The nose camera of a small drone needs a front ring that holds its clear window and takes the knocks. Datum: the lens axis, with z = 0 at the seat and z forward.

The seat lies at the bottom of a round recess, 14.1 mm across and 1.7 mm deep. A groove for cement runs round it at 5.5 mm radius, 1.8 mm wide and 0.6 mm deep. The window is a loose disc of 8 mm, 0.3 mm thick, lying on the seat. The lens barrel, 6 mm across, ends 0.1 mm behind it, and its small entrance is in the middle. When the drone flies into a wall, the lens end meets it first, and the ring may take the whole 20 N straight back. Nothing should stand out of the recess, and the window should not touch the wall. 200,000 a year.

One ring, moulded in ABS and cemented in, traps the window, so the clear disc needs no glue near the lens.

It is 14.05 mm across for the 14.1 mm recess. A pocket in its back, 8.2 mm wide and 0.3 mm deep, takes the window flush with the seat. The opening in front is 5.4 mm, so the ring overlaps the disc by 1.3 mm all round.

The body is 1.4 mm thick, and a raised bead at 6 mm radius adds 0.3 mm, which brings it level with the recess's edge. A flat wall meets the bead and that edge together, and the window stays 1.4 mm behind them. The back bears on about 31 mm² beside the cement groove: 20/31 = 0.6 MPa. The gate is on the back, over the groove, so its vestige cannot lift the ring off the seat.

CAD program (CadQuery, mm):

```python
"""Lens bezel."""

import cadquery as cq

BEZEL_D, BEZEL_T, BEAD_R, LENS_D, WINDOW_D, WINDOW_T = 14.1, 1.4, 6, 6, 8, 0.3

r = (BEZEL_D - 0.05) / 2
result = (
    cq.Workplane("XZ")
    .polyline([(LENS_D / 2 - 0.3, WINDOW_T), (WINDOW_D / 2 + 0.1, WINDOW_T), (WINDOW_D / 2 + 0.1, 0), (r - 0.2, 0), (r, 0.3), (r, BEZEL_T),
               (BEAD_R + 0.45, BEZEL_T), (BEAD_R + 0.25, BEZEL_T + 0.3), (BEAD_R - 0.25, BEZEL_T + 0.3), (BEAD_R - 0.45, BEZEL_T),
               (LENS_D / 2 - 0.1, BEZEL_T), (LENS_D / 2 - 0.3, BEZEL_T - 0.2)])
    .close()
    .revolve(360, (0, 0, 0), (0, 1, 0))
)
```
